Torque of up to 27 mN m has to pass from a 3 mm steel shaft to a toy quadcopter's clockwise propeller through this piece, of which 100,000 are needed a year. It stands on a gear's hub, 6.4 mm across, at z = 0; the shaft's 3.1 mm knurl runs up past it to z = 15, and the propeller sits at z = 8 with a socket 6 mm deep, 8.4 mm across with two flats 5.6 apart, while a nut above clamps the whole stack. The piece must pass through a 13.2 mm hole in the hull's roof, whose top is at z = 4.5, and must not enter the socket of the opposite propeller, which is 7.6 mm across with flats 6.4 apart.

PA6 is tough enough to be pressed on a knurl without splitting, and injection moulding gives the flats for nothing.

From the gear up it is a barrel 6.4 mm across, a flange 12 mm across and 1.5 thick whose top is the propeller's seat at z = 8, and a two-flat drive 5.7 mm high. The drive is 8.24 mm across and 5.44 over its flats at the top, about 0.08 a side smaller than the socket. It stops 0.3 short of the socket's end, so the propeller rests on the flange. At 8.24 mm it cannot enter the 7.6 socket.

The flats' edges lie 6.2 mm apart, so 27 mN m presses on them with 27 / 6.2 = 4.4 N.

Only the bore inside the drive grips: 3.01 mm on the 3.1 knurl. Below the seat it opens to 3.5 mm and more, which keeps the pressing stroke short. The flange clears the roof hole by 0.6 all round.

CAD program (CadQuery, mm):

```python
"""Drive hub."""

import math
import cadquery as cq

DRAFT = 0.6
KNURL_D = 3.1
KNURL_BORE = 3.01
KNURL_FROM = 1.5
GEAR_Z = KNURL_FROM
GEAR_HUB_D = 6.4
GEAR_HUB_H = 6
DRIVE_Z, DRIVE_FLANGE_D, DRIVE_SOCKET = GEAR_Z + GEAR_HUB_H, 12, 6
DRIVES = {-1: (8.4, 5.6), 1: (7.6, 6.4)}  # diameter and flats for each sense: no propeller goes on a hub of the other
PROP_Z = 15.5


def pin(d, root, tip, draft=DRAFT, lead=0):
    """A boss, or the core pin of a hole: d at its tip, widening toward its root. lead chamfers the tip."""
    r, way = d / 2, math.copysign(1, tip - root)
    wide = r + abs(tip - root) * math.tan(math.radians(draft))
    head = [(r, tip - way * lead), (r - lead, tip)] if lead > 0 else [(r, tip)]
    return turned([(0, root), (wide, root), *head, (0, tip)])


def turned(profile):
    """A solid of revolution about z from (radius, z) corners."""
    return cq.Workplane("XZ").polyline(profile).close().revolve(360, (0, 0, 0), (0, 1, 0))


def drive_section(spin, play, z):
    d, flats = DRIVES[spin]
    r, y = d / 2 - play, flats / 2 - play
    x = math.sqrt(r**2 - y**2)
    return (
        cq.Workplane("XY", origin=(0, 0, z))
        .moveTo(-x, -y)
        .lineTo(x, -y)
        .threePointArc((r, 0), (x, y))
        .lineTo(-x, y)
        .threePointArc((-r, 0), (-x, -y))
        .close()
        .val()
    )


spin = -1

seat = PROP_Z - DRIVE_Z
top = seat + DRIVE_SOCKET - 0.3
spread = (top - seat) * math.tan(math.radians(DRAFT))
drive = cq.Solid.makeLoft([drive_section(spin, 0.08 - spread, seat), drive_section(spin, 0.08, top)], True)

result = (
    pin(GEAR_HUB_D, seat - 1, 0)
    .union(pin(DRIVE_FLANGE_D, seat, seat - 1.5, 0))
    .union(cq.Workplane(obj=drive))
    .faces(">Z")
    .edges()
    .chamfer(0.3)
    .cut(pin(KNURL_BORE, 0, seat + DRIVE_SOCKET, 0))
    .cut(pin(KNURL_D + 0.4, 0, seat, 1, 0.3))  # grips the knurl above the flange
)
```
